Coolant is filled through a hatch in the flat steel roof of an outdoor generator. We need the seal that keeps rain out under the hatch's cover.

Measured from the middle of the opening: the hole in the roof is 200 x 164 mm with corners of 30 mm radius. The cover is a flat 2 mm steel plate, 270 x 196 mm, with corners of 15 mm radius. Two M6 screws, 117 mm either side of the middle on the long axis, draw it down; they pass through 8 mm holes in the roof into nuts welded beneath. Across the short axis the roof is flat and free for 100 mm on one side and 102 mm on the other.

The seal lives in sun, rain and snow above a warm radiator, and coolant with glycol gets spilt on it. The cover comes off at services, and the seal should stay in place then. One per set, 400 a year.

Two flat plates with a hole between them call for a flat ring. I cut it from a 5 mm sheet of soft closed-cell EPDM sponge, since 400 a year don't justify a mould. EPDM stands sun, ozone and glycol, and closed cells don't soak up rain.

The outline is that of the cover, 270 x 196 mm, so no rubber stands out to hold water. The inside follows the roof's opening. This leaves a rim of 16 mm along the long sides, where the roof has little room for more, and 35 mm at the ends.

The screws go through the wide ends, in 13 mm holes. At least 10 mm of rubber remains on each side of a hole, so each screw has rubber pressed all round it. That doesn't stop rain that creeps under a screw's head and down its thread, so I've asked the cover's designer for a bonded sealing washer under each head.

Solid EPDM would be too stiff. To squeeze a 3 mm ring of it to 2.5 mm, or by 17%, takes at least 0.6 MPa, which is 19 N per mm along the two long sides together. Over the 234 mm between the screws, this would stress a 2 mm cover to about 1,000 MPa, several times what its steel bears. The cover would bow instead, and the long sides would stay loose.

The sponge presses back with only about 0.05 MPa. Two M6 washers in each hole, 3.2 mm high together, stop the cover at a squeeze of 1.8 mm, or 36%. Halfway between the screws, a 2 mm cover would still lose more than half of that, so I've asked its designer for a cover 5 mm thick, with screws 20 mm long. Such a cover bows by less than 1 mm, so the long sides stay squeezed.

The ring is glued to the roof, and so stays there when the cover is lifted. So are the washers, centred by the screws.

The model, in build123d:

```python
"""Hatch gasket."""

from math import radians, sin, tan
from build123d import *

X, Y, Z = Vector(1, 0, 0), Vector(0, 1, 0), Vector(0, 0, 1)
NEAR, FAR = SIDES = (-1, 1)
SHEET = 2
HATCH_L = 270
HATCH_W = 196
HATCH_RIMS = (35, 16)
HATCH_SCREW_X = 117
HATCH_GASKET_T = 5  # soft sponge, squeezed to 3.2
HATCH_STOP_HOLE = 13  # room for the two M6 washers that stop the cover
HOLE = {3: 3.4, 4: 4.5, 5: 5.5, 6: 6.6, 10: 11, 12: 13.5, 16: 18, 20: 22}  # ISO 273, medium, except M16, which has 17.5 there


def facing(point, way):
    """A place whose z axis points along way."""
    return Plane(origin=point, z_dir=way).location


def outline(*corners):
    """A closed sketch through (u, v) or (u, v, corner radius)."""
    points, runs = [Vector(*c[:2]) for c in corners], []
    for n, (corner, point) in enumerate(zip(corners, points)):
        back, on = (points[n - 1] - point).normalized(), (points[(n + 1) % len(points)] - point).normalized()
        if len(corner) == 2:
            runs.append([point])
            continue
        half, r = radians(back.get_angle(on)) / 2, corner[2]
        runs.append([point + back * (r / tan(half)), point + (back + on).normalized() * (r / sin(half) - r), point + on * (r / tan(half))])
    edges = []
    for run, following in zip(runs, runs[1:] + runs[:1]):
        edges += [Edge.make_three_point_arc(*run)] if len(run) == 3 else []
        edges.append(Edge.make_line(run[-1], following[0]))
    return Face(Wire(edges))


def oblong(u0, u1, v0, v1, *radius):
    return outline((u0, v0, *radius), (u1, v0, *radius), (u1, v1, *radius), (u0, v1, *radius))


def along(axis, sketch, start, end, mode=Mode.ADD):
    """Extrudes sketches from start to end. Their u, v are y, z along X; x, z along Y; x, y along Z."""
    plane = Plane.YZ if axis is X else Plane.XZ if axis is Y else Plane.XY
    faces = [Pos(axis * min(start, end)) * (plane * face) for face in (sketch if isinstance(sketch, list) else [sketch])]
    extrude(faces, amount=abs(end - start), dir=axis, mode=mode)


def boss(start, way, d, length, mode=Mode.ADD):
    """Cylinders from one point or a list of points."""
    with Locations([facing(p, way) for p in (start if isinstance(start, list) else [start])]):
        Cylinder(d / 2, length, align=(Align.CENTER, Align.CENTER, Align.MIN), mode=mode)


def bore(start, way, d, length):
    boss(start, way, d, length, Mode.SUBTRACT)


def hatch_opening():
    x, y = HATCH_L / 2 - HATCH_RIMS[0], HATCH_W / 2 - HATCH_RIMS[1]
    return oblong(-x, x, -y, y, 30)


def make_hatch(t=SHEET):
    with BuildPart() as hatch:
        along(Z, oblong(-HATCH_L / 2, HATCH_L / 2, -HATCH_W / 2, HATCH_W / 2, 15), 0, t)
        bore([(s * HATCH_SCREW_X, 0, 0) for s in SIDES], Z, HOLE[6], t)
    return hatch.part


with BuildPart() as gasket:
    add(make_hatch(HATCH_GASKET_T))
    bore([(s * HATCH_SCREW_X, 0, 0) for s in SIDES], Z, HATCH_STOP_HOLE, HATCH_GASKET_T)
    along(Z, hatch_opening(), 0, HATCH_GASKET_T, Mode.SUBTRACT)

result = gasket.part
```
